An 8 kg battery pack is dropped by hand into a spraying drone between two upright guides, and this part is the left one, fixed to the inner face of a rail. The pack has a 29 mm wide groove down its side, whose floor lies 16 mm from the rail's face, and a shoulder, ending 4 mm short of the rail, that comes to rest on the guide's top. From that top and the guide's centreline, the rail has M6 threads 61.2 mm down and 5.4 mm toward the nose, and 101.7 mm down and 5.4 mm toward the tail, while an M10x1 sprung plunger sits on the centreline 21 mm down and locks the pack. Each guide bears 118 N at 3 g, with grit and spray about and dozens of exchanges a day; the yearly need is 400.

The pack rubs on this part at every exchange, often with grit between them, so it is acetal, which slides dry and takes up little water. At 400 a year a block milled to size needs no mould and holds the play closely.

The guide is 28 mm wide and 15 mm thick. That leaves 0.5 mm a side on its flanks and 1 mm on its face. It is 200 mm long, which keeps the pack upright on its way down.

The top is relieved so that the pack finds its way in: 4 mm over 12 mm on the face, and 4 mm over 8 mm on each flank. That leaves a top of 20 x 11 mm. The shoulder covers 7 mm of its depth, so it bears with 118 / 140 = 0.8 MPa.

Both screw heads are sunk flush with the face, out of the passing pack's way. The plunger's hole goes right through, so its pin reaches the groove.

The model, in CadQuery:

```python
"""Guide left. Its top is at z = 535, its centreline at x = -170, and the rail's face at y = 0; the nose lies toward +x, the pack toward -y."""

import math
import cadquery as cq

SLOPE, FRAME_Z = 15, 408
SCREW_U = 176
BOLT_W = 21
GUIDE_X, GUIDE_W, GUIDE_T, GUIDE_Z, PLUNGER_Z = -170, 28, 15, (335, 535), 514
GUIDE_LEAD = (4, 12)  # across and down: the guides' tops steer the pack in from the side too
LATCH_D = 10


def sin(angle):
    return math.sin(math.radians(angle))


def cos(angle):
    return math.cos(math.radians(angle))


def on_frame(u, w):
    """The x and z of a point of the frame."""
    return u * cos(SLOPE) + w * sin(SLOPE), FRAME_Z - u * sin(SLOPE) + w * cos(SLOPE)


GUIDE_HOLES, GUIDE_SINK = [on_frame(-SCREW_U, w) for w in (-BOLT_W, BOLT_W)], 13.6

(bottom, top), (across_lead, down) = GUIDE_Z, GUIDE_LEAD

# lead-in
front = (
    cq.Workplane("XZ", origin=(GUIDE_X, 0, 0))
    .polyline([(-GUIDE_W / 2, bottom), (GUIDE_W / 2, bottom), (GUIDE_W / 2, top - 8), (10, top), (-10, top), (-GUIDE_W / 2, top - 8)])
    .close()
    .extrude(GUIDE_T)
)

guide = (
    cq.Workplane("YZ", origin=(GUIDE_X, 0, 0))
    .polyline([(0, bottom), (0, top), (-(GUIDE_T - across_lead), top), (-GUIDE_T, top - down), (-GUIDE_T, bottom)])
    .close()
    .extrude(GUIDE_W / 2, both=True)
    .intersect(front)
)

pack_side = cq.Workplane("XZ", origin=(0, -GUIDE_T, 0))
guide = (
    guide.copyWorkplane(pack_side)
    .pushPoints(GUIDE_HOLES)
    .cskHole(6.6, GUIDE_SINK, 90)
    .copyWorkplane(pack_side)
    .pushPoints([(GUIDE_X, PLUNGER_Z)])
    .hole(LATCH_D)
)

result = guide
```
